- Job: the soft face of a stop bolt that ends the stroke of a small air slide.
- Duty: each blow brings 0.055 J, with up to 158 N of air force still pushing. The tip must stop the table within 1 mm, at up to 500 mm/s.
- Datum: the bolt's end face, a flat 6.6 mm across.
- Bolt: a central hole, 3.5 mm across for the first 2 mm, then 4.5 mm across to a depth of 3.5. A 3.5 mm drilling goes on to 3.7.
- It meets a flat metal face and has free room round it to bulge.
- It must stay in when the bolt is turned or shaken, and be replaceable by hand.
- Conditions: -10 to 60 °C, some grease.
- Yearly need: 6,000.

Hardness decides this piece. The head is 6.5 mm across, 33 mm², and 3 mm thick. A 70 Shore A rubber, at about 5 MPa, would need 158 / (5 × 33 / 3) = 2.9 mm for the air force alone and be crushed flat. A 95 Shore A urethane, at about 50 MPa, gives 0.3 mm for the same force. With the blow added I estimate 0.7 mm and 530 N, still to be tested, above all in the cold.

The stem is 3.9 mm across in the 3.5 mm hole, so it grips. Behind the 2 mm neck a barb, 4.4 mm across, springs out into the wider room. It tapers to 3.1 mm over 1.5 mm, which lets it be pushed in by hand and needs no glue.

TPU is injection moulded. The mould parts under the head, and two slides free the barb. The head's front edge has a 0.3 mm chamfer.

CAD program (CadQuery, mm):

```python
"""Adjuster tip."""

import cadquery as cq

LEAD_IN = 0.3
EDGE = 0.2
STEM_HOLE_D, BARB_D, BARB_L = 3.5, 4.4, 1.5
SOFT_GRIP = 0.4  # interference of the stem in the bolt's hole, on the diameter
TIP_D = 6.5
TIP_T = 3
TIP_NECK_L = 2
head_d = TIP_D
head_t = TIP_T
neck_l = TIP_NECK_L
neck_d = STEM_HOLE_D + SOFT_GRIP

bumper = (
    cq.Workplane("XZ")
    .polyline(
        [
            (0, -neck_l - BARB_L),
            (STEM_HOLE_D / 2 - EDGE, -neck_l - BARB_L),
            (BARB_D / 2, -neck_l),
            (neck_d / 2, -neck_l),
            (neck_d / 2, 0),
            (head_d / 2, 0),
            (head_d / 2, head_t - LEAD_IN),
            (head_d / 2 - LEAD_IN, head_t),
            (0, head_t),
        ]
    )
    .close()
    .revolve(360, (0, 0, 0), (0, 1, 0))
)

result = bumper
```
